This is the lower oil duct of a transformer radiator, and it also carries half the radiator's weight as a cantilever. Take the first panel's centre plane as x = 0, with the valve on the plus side.

- Twenty hollow panels stand on top, at 45 mm pitch from x = 0 to -855. Their saddles have a radius of 44.85 mm, and their mouths are 19 mm wide inside along x.
- A flange takes the valve end at x = 125, in a step of 90 mm diameter; its through bore is 81.7 mm.
- A disc of 81.3 mm closes the free end from inside.
- A drain socket with a 19.1 mm bore sits underneath at x = -832.5.

The load is 2,400 N downward at x = -427.5, with the flange fixed. Oil is at 100 kPa and up to 105 °C. The free end may reach x = -1,000. Build quantity is 3,000 a year.

Stock pipe of 88.9 × 3.6 mm fits the saddles, the flange and the closing disc without machining. S235 welds readily to all of them. The pipe is cut to 1,005 mm, ending 25 mm past the last panel, and its outer edges are broken by 0.5 mm.

Each panel gets one opening, 16 mm along the pipe, so it stays inside the 19 mm mouth. It spans 60 mm across the pipe. A 16 mm round punch makes it in nine strokes, 8° apart. Together the openings have over three times the bore's area.

They also weaken the beam. At the first one the section modulus is 9,400 mm³, and 2,400 N × 0.428 m gives 109 MPa, under half of yield. Stress peaks at the opening's ends, hence the round ends; local yield there is still possible and needs a test.

The drain hole is 19.1 mm, equal to the socket's bore, so a pin can line the two up for welding.

The part in build123d (millimetres):

```python
"""Bottom header."""

from build123d import *

PANELS = 20
PITCH = 45
BANK = (PANELS - 1) * PITCH
PIPE_D = 88.9
PIPE_WALL = 3.6
PIPE_R = PIPE_D / 2
PIPE_BORE = PIPE_D - 2 * PIPE_WALL
NECK = 135  # first panel to gasket face
OVERRUN = 25  # past the last panel
SLOT_W = 16  # one oil opening under each mouth, round-ended as the pipe carries the bank in bending
SLOT_TURNS = range(-32, 33, 8)
FLANGE_T = 18
STEP_DEPTH = 8
EDGE = 0.5  # broken edges
PIPE_FRONT = NECK - FLANGE_T + STEP_DEPTH
PIPE_BACK = -BANK - OVERRUN
DRAIN_X = -BANK + PITCH / 2
PORT_D = 19.1  # the thread's core, through socket and pipe: a pin aligns them for welding
PANEL_XS = [-i * PITCH for i in range(PANELS)]
port_x = DRAIN_X

with BuildPart() as opening:
    with Locations([Plane.XY.rotated((turn, 0, 0)).offset(PIPE_R) for turn in SLOT_TURNS]):
        Cylinder(SLOT_W / 2, 4 * PIPE_WALL, rotation=(0, 0, 90))
with BuildPart() as pipe:
    with BuildSketch(Plane.YZ.offset(PIPE_BACK)):
        Circle(PIPE_R)
        Circle(PIPE_BORE / 2, mode=Mode.SUBTRACT)
    extrude(amount=PIPE_FRONT - PIPE_BACK)
    chamfer(pipe.edges().filter_by(GeomType.CIRCLE).group_by(SortBy.RADIUS)[-1], EDGE)
    with BuildSketch(), Locations((port_x, 0)):
        Circle(PORT_D / 2)
    extrude(amount=-PIPE_D, mode=Mode.SUBTRACT)
    with Locations([(x, 0) for x in PANEL_XS]):
        add(opening.part, mode=Mode.SUBTRACT)

result = pipe.part
```
